In a motor's holding brake, this plate carries the friction linings and turns with a splined hub on the shaft.

- Hub: 34 involute teeth of module 2 at 20°, tip 72 mm, root 63 mm. Its full teeth leave room for a plate up to 4 thick.
- The plate must slide along the hub under its own small forces each time the brake opens. Play in rotation may be 1° at most.
- On assembly it passes over a bearing 62 across.
- Linings: two rings, 104 inside and 130 outside, glued on, one to each face.
- Three fixed posts stand round it, touching a circle of 131.
- Torque: 51 N m, half from each lining. Released, it runs at up to 3,000 rpm.
- About 115 °C, with lining dust.
- 3,000 a year.

A flat ring with an internal spline can be cut in one pass, so the disc is laser-cut from 3 mm C45, which resists fretting at the teeth better than mild steel.

The tooth tips lie on 64.8. They pass the 62 mm bearing with 1.4 to spare all round and clear the hub's root by 0.9. The tooth roots lie on 72.8, which is 0.4 clear of the hub's tips. The spaces are 0.45 wider than the hub's teeth on the pitch circle, so the disc slides freely. That is 0.45 / 34 rad = 0.76° of play.

The load on the teeth is 51 / 0.034 = 1,500 N. Over 34 flanks of 3 x 3.6 mm that is about 4 MPa if all bear.

The outside of 130 matches the linings and stays 0.5 off the posts. Each glued face carries about 440 N on 4,800 mm², or 0.09 MPa. Phosphating gives the glue its base.

The model, in CadQuery:

```python
"""Brake disc."""

from math import acos, cos, degrees, radians, sin, tan
import cadquery as cq

DISC_D = 130
DISC_T = 3
MODULE = 2
SPLINE_TEETH = 34
SPLINE_PLAY = 0.45


def polar(r, angle):
    return r * cos(radians(angle)), r * sin(radians(angle))


def spline_outline(root, tip, thicker):
    """Involute teeth between two radii, so much thicker than standard on the pitch circle."""
    pitch = MODULE * SPLINE_TEETH / 2
    base, involute = pitch * cos(radians(20)), lambda a: tan(a) - a
    half = lambda r: 90 / SPLINE_TEETH + degrees(thicker / 2 / pitch + involute(radians(20)) - involute(acos(min(base / r, 1))))
    middle, step = (root + tip) / 2, 360 / SPLINE_TEETH
    outline = cq.Workplane("XY").moveTo(*polar(root, -half(root)))
    for a in (step * k for k in range(SPLINE_TEETH)):
        outline = (
            outline
            .threePointArc(polar(middle, a - half(middle)), polar(tip, a - half(tip)))
            .lineTo(*polar(tip, a + half(tip)))
            .threePointArc(polar(middle, a + half(middle)), polar(root, a + half(root)))
            .lineTo(*polar(root, a + step - half(root)))
        )
    return outline.close()


HUB_TIP_D = MODULE * (SPLINE_TEETH + 2)


def make_brake_disc():
    spline = spline_outline(HUB_TIP_D / 2 - 1.8 * MODULE, HUB_TIP_D / 2 + 0.4, SPLINE_PLAY)
    return cq.Workplane("XY").circle(DISC_D / 2).extrude(DISC_T).cut(spline.extrude(DISC_T))


result = make_brake_disc()
```
